This floor panel carries half the seat and the throttle's stand. Datum: the cradle's centre, x to the rider's left, y backward, in mm.

- It lies on frame parts threaded M6 at (54,31), (492,144), (528,144), (371,354), (389,386), (110,342), (110,398), (346,-84), (395,-112).
- On top: seat M8 at (183,140), (183,380); harness M8 (84,386); lever M6 at x 294 and 370, y 292 and 378; stand, M5 from below, at x 356 and 422, y -40 and 160.
- Underneath: shaker M5 at x 59 and 151, y 169 and 261; boxes M4 at (352,19), (352,141), (235,-11), (235,131), (235,179), (235,301).
- Leads pass through 20 mm holes at (368,-16) and (292,185).
- Loads: 1,000 N on the throttle or from a foot; seat 850 N.
- Room: x 30 to 555, y -130 to 420. The other side's panel lies inward of x 30, and the front panel forward of the line from the centre to (320,-185); legs sweep past the outer and rear sides.
- Two arms of the frame rise at (0,370) and (320,-185). From 300 mm out, their plates take 45 mm to each side of the lines from the centre to these points.
- 20 a year.

Nearly everything here is a hole in a flat panel, so I laser cut it from 5052 plate, then drill, countersink and tap the screw holes in a jig. The M4 cores, at 3.3 mm, are too small to laser well in 8 mm plate. A folded thin tray would be lighter, but would need a nut behind every screw and would get in the way of the boxes below.

The thickness is 8 mm. That gives the seat's and harness's M8 threads a full diameter of grip, and lets the M6 heads sink flush where feet go. The panel rests on the hub at one screw only, (54,31), so a foot is worst on the front edge, midway along the 314 mm from there to the screw at (346,-84). If a strip 100 mm wide takes the 1,000 N alone, 79 Nm bends it: 74 MPa, where 5052-H32 yields at about 160, and it sags 2.2 mm. That will do for a floor.

The outline covers the frame's outer corners and little more, so that the legs keep their room. Its inner edges follow the frame's tubes. Corners are rounded, most to 8 mm and the two outermost to 20. The stand's four holes are countersunk from below, as its screws come from there.

The model, in OpenSCAD:

```openscad
// Left deck.

$fn = 96;

CLEAR = [[5, 5.5], [6, 6.6]];
SINK = 2.24;  // ISO 10642 head over its thread size

ROOT_R = 370;
RING_HALF = 380;
HUB_SCREW_R = 62;
RING_SCREW = 18;
REST_SCREW = 28;
DECK_T = 8;
DECK_GAP = 38;
DECK_CORNER_R = 8;
BRACKET_X = 215;
BRACKET_Y = 260;
BRACKET_BOLT = 32;
BRACKET_FOOT_Y = 120;
BACK_ANCHOR_X = 84;
BACK_ANCHOR_Y = 386;
FRAME_SPAN = 200;
FRAME_BOLT_XS = [356, 422];
THROTTLE_Y = 60;
LEVER_X = 332;
LEVER_Y = 335;
LEVER_FOOT_W = 100;
LEVER_FOOT_L = 110;
SHAKER_X = 105;  // under the decks
SHAKER_Y = 215;
SHAKER_BOLT = 46;
LUG = 12;
SIDES = [1, -1];
EPS = 0.01;

function polar(r, angle) = r * [cos(angle), sin(angle)];

function on_arm(angle, across, r) = polar(across, angle) + polar(r, angle - 90);

function unit(v) = v / norm(v);

// The arc that rounds corner p between its neighbours a and b.
function rounded(a, p, b, r, steps = 24) =
    let (
        u = unit(a - p),
        v = unit(b - p),
        half = acos(u * v) / 2,
        centre = p + unit(u + v) * r / sin(half),
        from = p + u * r / tan(half) - centre,
        start = atan2(from.y, from.x),
        turn = sign(u.y * v.x - u.x * v.y) * (180 - 2 * half)
    )
    [for (i = [0 : steps]) centre + polar(r, start + turn * i / steps)];

// A face through [x, y, corner radius] corners.
module outline(corners) {
    n = len(corners);
    xy = [for (c = corners) [c.x, c.y]];
    polygon([
        for (i = [0 : n - 1])
            each rounded(xy[(i + n - 1) % n], xy[i], xy[(i + 1) % n], corners[i][2])
    ]);
}

module drill(points, d) {
    for (p = points) translate(p) circle(d = d);
}

// A countersunk clearance hole, down from its mouth at z = 0.
module clearance(d) {
    bore = lookup(d, CLEAR);
    sink = SINK * d;
    depth = (sink - bore) / 2;
    translate([0, 0, -DECK_T - EPS])
        cylinder(d = bore, h = DECK_T + 2 * EPS);
    translate([0, 0, -depth])
        cylinder(r1 = bore / 2, r2 = sink / 2 + EPS, h = depth + EPS);
}

RING_CORNERS = [on_arm(60, RING_HALF, ROOT_R), on_arm(180, -RING_HALF, ROOT_R)];
RESTS = [[180, -110], [60, 100]];  // arm, distance across it
SIDE_DECK_SCREWS = [
    for (k = [0, 1], s = SIDES) RING_CORNERS[k] + polar(s * RING_SCREW, 60 * k),
    polar(HUB_SCREW_R, 30)
];
REST_SCREWS = [for (r = RESTS, s = SIDES) on_arm(r[0], r[1], ROOT_R + s * REST_SCREW)];
BRACKET_BOLTS = [for (s = SIDES) [BRACKET_X - BRACKET_BOLT, BRACKET_Y + s * BRACKET_FOOT_Y]];
BACK_ANCHOR = [BACK_ANCHOR_X, BACK_ANCHOR_Y];
FRAME_YS = [for (s = SIDES) THROTTLE_Y + s * FRAME_SPAN / 2];
FRAME_BOLTS = [for (x = FRAME_BOLT_XS, y = FRAME_YS) [x, y]];
LEVER_BOLTS = [
    for (s = SIDES, k = SIDES)
        [LEVER_X + s * (LEVER_FOOT_W / 2 - 12), LEVER_Y + k * (LEVER_FOOT_L / 2 - 12)]
];
SHAKER_BOLTS = [
    for (s = SIDES, k = SIDES) [SHAKER_X + s * SHAKER_BOLT, SHAKER_Y + k * SHAKER_BOLT]
];
// under the left deck: x, y, length
COCKPIT_UNITS = [
    [352, 80, 110],  // Terminal box
    [235, 60, 130],  // USB hub
    [235, 240, 110]  // Amplifier
];
LUG_BOLTS = [for (u = COCKPIT_UNITS, s = SIDES) [u.x, u.y + s * (u[2] + LUG) / 2]];
LEAD_HOLE_D = 20;
STAND_LEADS = [368, -16];
SEAT_LEADS = [292, 185];

SPOKE_NOOK = polar(DECK_GAP / cos(30), 30);
BESIDE_SPOKE = on_arm(60, DECK_GAP, 285);  // behind the left front spoke
LEFT_DECK = [
    [SPOKE_NOOK.x, SPOKE_NOOK.y, DECK_CORNER_R],
    [BESIDE_SPOKE.x, BESIDE_SPOKE.y, DECK_CORNER_R],
    [292, -82, DECK_CORNER_R],
    [300, -105, DECK_CORNER_R],
    [402, -122, DECK_CORNER_R],
    [548, 142, 20],
    [396, 412, 20],
    [54, 412, DECK_CORNER_R],
    [54, 296, DECK_CORNER_R],
    [DECK_GAP, 276, DECK_CORNER_R]
];

difference() {
    linear_extrude(DECK_T)
        difference() {
            outline(LEFT_DECK);
            drill(concat(BRACKET_BOLTS, [BACK_ANCHOR]), 8);
            drill(LEVER_BOLTS, 6);
            drill(SHAKER_BOLTS, 5);
            drill(LUG_BOLTS, 4);
            drill([STAND_LEADS, SEAT_LEADS], LEAD_HOLE_D);
        }

    for (p = concat(SIDE_DECK_SCREWS, REST_SCREWS))
        translate([p.x, p.y, DECK_T]) clearance(6);

    // sunk from below
    for (p = FRAME_BOLTS)
        translate(p) mirror([0, 0, 1]) clearance(5);
}
```
